A turning camera head on a fire robot's mast needs a sealed body, measured here from its turning axis and underside. A 70 mm neck flange with four M4 screws on a 60 mm circle carries it, with cables rising through the centre; a front plate, 56 mm ahead, is held by ten M3 screws 51.5 mm to each side, from 18 to 114 mm up in 24 mm steps, and brings a colour camera 52 mm across and 62 mm long at 44 mm height and a thermal one 36 mm across and 28 mm long at 101 mm. A gas and sound detector, 76 × 60 × 26 mm with two M4 threads 30 mm to each side, sits against the rear wall at 54 mm height, on a gasket with a 40 mm square window round its membrane, and must sense the air through it; 60 heads a year meet heat, spray and immersion.

The body has to be tight and stand heat, and sixty a year do not pay for a casting pattern and its machining. It is milled from a 6061-T6 block, so there are no seams.

The outside is 112 mm wide, 132 mm high and 106 mm long. Side walls of 9 mm give the gasket a broad land and leave 3 mm on both sides of the M3 threads. The 98 mm deep room takes the colour camera and the detector one behind the other, with about 10 mm left for leads. Its 11 mm corner radii let a 20 mm cutter reach the bottom. Only the first 30 mm is cut higher, for the short thermal camera, so the roof can slope down to 108 mm at the back and shed water.

The floor has four M4 threads and a 14 mm cable hole. All five open into the room, so the neck's screws must be set in thread locker, which also seals their threads, and a sealing grommet closes the hole round the cables. Nine 5 mm holes in the 8 mm rear wall let air and sound reach the detector, between its two screw holes. They span 29 mm each way, so they open only on the membrane inside the gasket's window, and water stops there.

The part in build123d (millimetres):

```python
"""Head case."""

import math
from build123d import *

PITCH = {3: 0.5, 4: 0.7, 5: 0.8, 6: 1.0, 8: 1.25, 10: 1.5, 12: 1.75, 16: 2.0, 20: 2.5}  # ISO 261 coarse
CLEAR = {3: 3.4, 4: 4.5, 5: 5.5, 6: 6.6, 8: 9, 10: 11, 12: 13.5, 16: 18}  # ISO 273 medium
PORT_D = 14
HEAD_W = 112
HEAD_H = 132
HEAD_REAR_H = 108
HEAD_FRONT = -64
HEAD_L = 106
HEAD_WALL = 9
FACE_T = 8
HEAD_SLOPE_Y = -32
THERMAL_L = 28
GAS_Z = 54
NECK_PCD = 60
X, Y, Z = Vector(1, 0, 0), Vector(0, 1, 0), Vector(0, 0, 1)
DRILLED = []  # the drilled holes of a piece


def at(x=0, y=0, z=0, axis=Z, across=None):
    """A place whose own z lies along axis, and whose own x along across."""
    return Location(Plane((x, y, z), across or (Y if abs(Vector(axis).X) > 0.9 else X), axis))


def polar(r, angle):
    return r * math.cos(math.radians(angle)), r * math.sin(math.radians(angle))


def circle_of(d, angles, z=0, axis=Z):
    return [at(*polar(d / 2, a), z, axis) for a in angles]


def evenly(count, first=0):
    return [first + 360 * k / count for k in range(count)]


def grid(xs, ys, z=0, axis=Z):
    return [at(x, y, z, axis) for x in xs for y in ys]


def both(size):
    return size, -size


def outline(points, plane=Plane.XY):
    """A sketch through the corners (u, v); (u, v, r) is rounded by r, and (u, v, -c) is chamfered by c."""
    if sum(a[0] * b[1] - a[1] * b[0] for a, b in zip(points, [*points[1:], points[0]])) < 0:
        points = points[::-1]
    spots, runs = [Vector(*p[:2]) for p in points], []
    for k, (p, corner) in enumerate(zip(points, spots)):
        back, on = (spots[k - 1] - corner).normalized(), (spots[(k + 1) % len(spots)] - corner).normalized()
        size, half_angle = (p[2] if len(p) > 2 else 0), math.radians(back.get_angle(on)) / 2
        cut = size / math.tan(half_angle) if size > 0 else -size
        middle = [corner + (back + on).normalized() * size * (1 / math.sin(half_angle) - 1)] if size > 0 else []
        runs.append([corner + back * cut, *middle, corner + on * cut])
    edges = []
    for run, following in zip(runs, [*runs[1:], runs[0]]):
        edges += [Edge.make_three_point_arc(*run)] if len(run) == 3 else [Edge.make_line(*run)] if (run[0] - run[1]).length > 1e-6 else []
        edges += [Edge.make_line(run[-1], following[0])] if (run[-1] - following[0]).length > 1e-6 else []
    return plane * Face(Wire(edges))


def half(points):
    """The half section (radius, z) of a round piece."""
    return outline(points, Plane.XZ)


def mirrored(points):
    """The corners of one half, and of its mirror image in u = 0."""
    return [*points, *((-p[0], *p[1:]) for p in points[::-1])]


def drill(places, d, depth, blind=False, sink=0, tap=0):
    """Holes down from places. blind: with a drill's point of 118 degrees; sink: a 90 degree countersink of that diameter; tap: a thread of that pitch."""
    core, deep = d - tap, depth + 3 * tap
    mouth = [(sink / 2, 1), (sink / 2, 0), (d / 2, (d - sink) / 2)] if sink else [(d / 2, 1)]
    floor = [(d / 2, -depth), *([(core / 2, -depth), (core / 2, -deep)] if tap else []), (0, -deep - 0.3 * core)] if blind else [(d / 2, -depth - 1), (0, -depth - 1)]
    tool = Solid.revolve(half([(0, 1), *mouth, *floor]), 360, Axis.Z)
    add([place * tool for place in places], mode=Mode.SUBTRACT)
    DRILLED.extend(dict(place=place, d=d, depth=depth, blind=blind, sink=sink, tap=tap) for place in places)


def tap(places, d, depth, blind=True, pitch=None):
    drill(places, d, depth, blind, tap=pitch or PITCH[d])


def clear(places, d, depth, sunk=False):
    """Clearance holes for screws of size d; sunk: for ISO 10642 heads."""
    drill(places, CLEAR[d], depth, sink=round(2.24 * d + 0.1, 1) * sunk)


def on(frame, places):
    return [frame * p for p in places]


FACE = at(0, HEAD_FRONT + FACE_T, 0, -Y)  # the head's mouth; its y is up
FACE_SCREWS = grid(both(HEAD_W / 2 - HEAD_WALL / 2), [18 + 24 * k for k in range(5)])
HEAD_BACK = HEAD_FRONT + FACE_T + HEAD_L
GAS_SCREWS = [at(x, HEAD_BACK, GAS_Z, Y) for x in both(30)]


def head_outline():
    return outline(mirrored([(HEAD_W / 2, 0, 6), (HEAD_W / 2, HEAD_H, 14)]))


def head_room(height):
    room = HEAD_W / 2 - HEAD_WALL
    return outline(mirrored([(room, HEAD_WALL, 11), (room, height - HEAD_WALL, 11)]))


with BuildPart() as case:
    extrude(FACE * head_outline(), -HEAD_L)
    extrude(outline([(HEAD_SLOPE_Y, HEAD_H), (HEAD_BACK, HEAD_REAR_H), (HEAD_BACK, HEAD_H)], Plane.YZ), HEAD_W, both=True, mode=Mode.SUBTRACT)
    extrude(FACE * head_room(HEAD_REAR_H), FACE_T - HEAD_L, mode=Mode.SUBTRACT)
    extrude(FACE * head_room(HEAD_H), -THERMAL_L - 2, mode=Mode.SUBTRACT)
    tap(on(FACE, FACE_SCREWS), 3, 8)
    tap(circle_of(NECK_PCD, evenly(4, 45), 0, -Z), 4, HEAD_WALL, blind=False)
    drill([at(axis=-Z)], PORT_D, HEAD_WALL)
    clear(GAS_SCREWS, 4, FACE_T)
    drill([at(x, HEAD_BACK, GAS_Z + z, Y) for x in (-12, 0, 12) for z in (-12, 0, 12)], 5, FACE_T)  # gas and sound inlets

result = case.part
```
